Two hollow steel display bodies hang beside an aeroplane's belly, each on one end of a horizontal M12 stud. I need the link between stud and body.

Datum is the stud's axis. The body is round, 100 mm in diameter, and lies lengthwise, square to the stud. Its top line is 16 mm below the axis and nearly straight for 30 mm fore and aft. The seam between its two 1 mm half shells runs along that line. On the stud, an 18 mm sleeve supports your part from the inner side, and an M12 nut, 18 mm across flats, clamps it from the outer. The sleeve has a 13 mm bore. Its other end presses on the aeroplane's keel, a hollow section of aluminium 6063-T6 with a block inside, which the stud passes through with play. Toward the tail, the keel climbs away from the body's line at 6°.

A body weighs about 1.5 kg, with its centre of gravity about 200 mm behind the stud. The catapult and hard turns load it with up to 10 g, or 150 N, in the part's lengthwise plane. It gets the body's black paint. Build rate: 3,000 a year.

All the load lies in one plane, so a flat plate in that plane is enough. I cut it from 3 mm mild steel by laser, with a 12.3 mm hole for the stud and another for a second stud behind it.

The foot is 60 mm long and sits on the body's top line, straight over the seam. Its welds catch both half shells and spread the load along thin sheet. The front slopes inward to a rounded top, 15 mm above the axis. From there an arm 28 mm deep runs toward the tail along the keel's climb, 6 mm or more clear of the body. Each hole keeps at least 7.8 mm of metal round it.

The plate is clamped between sleeve and nut, so on one stud only friction would keep the body from swinging. In a hard turn 150 N acts 200 mm behind the stud, which is 30 N m. Both bodies turn the same way and the stud is loose in the keel, so each sleeve's ends would have to hold the full 30 N m. With a friction of 0.15 at a mean radius of 7.8 mm, that takes 26 kN, or 210 MPa on the sleeve's ends. The keel yields at about 170 MPa, where the joint holds only 24 N m. A plate on one stud therefore falls a fifth short, with no reserve.

So the arm takes a second M12 stud. Its hole is 149 mm behind the first and 16 mm higher, which is 150 mm along the keel. The arm adds 93 g. With that, the rear stud carries about 210 N and the front one 50 N, without help from friction. This bends the arm with 64 MPa where it leaves the foot, and mild steel yields at about 235 MPa.

I ask the keel's designer for a second hole through the keel, 150 mm behind the first and at the same height, with its own block, stud, sleeves and nuts like the first. Until they are in, the joint holds only 24 N m, and the bodies must not fly. The joint with both studs must still be tested. The nut's corners stay more than 5 mm clear of the body.

The part in CadQuery (millimetres):

```python
"""Ornament hanger."""

import cadquery as cq

SADDLE = 3
LAUNCH_PIN = 12
REAR_PIN = (149.2, 15.7)  # the second stud, 150 along the keel, which climbs at 6 degrees
ORNAMENT_DROP = 66
ORNAMENT = [(7, 0), (30, 8, 40), (50, 70, 130), (50, 185, 400), (31, 325, 60), (15, 460, 60), (15, 680)]

foot = ORNAMENT[2][0] - ORNAMENT_DROP
pins = (
    cq.Workplane("YZ")
    .pushPoints([(0, 0), REAR_PIN])
    .circle(LAUNCH_PIN / 2 + 0.15)
    .extrude(SADDLE, both=True)
)
hanger = (
    cq.Workplane("YZ")
    .polyline([(-30, foot), (30, foot), (30, -10), (165, 3), (162, 31), (-12, 14)])  # the arm keeps the body from swinging
    .close()
    .extrude(SADDLE / 2, both=True)
    .edges("|X")
    .edges(cq.selectors.NearestToPointSelector((0, 30, -10)))
    .fillet(3)
    .edges("|X")
    .filter(lambda e: e.Center().z > 0)
    .fillet(10)
    .cut(pins)
)

result = hanger
```
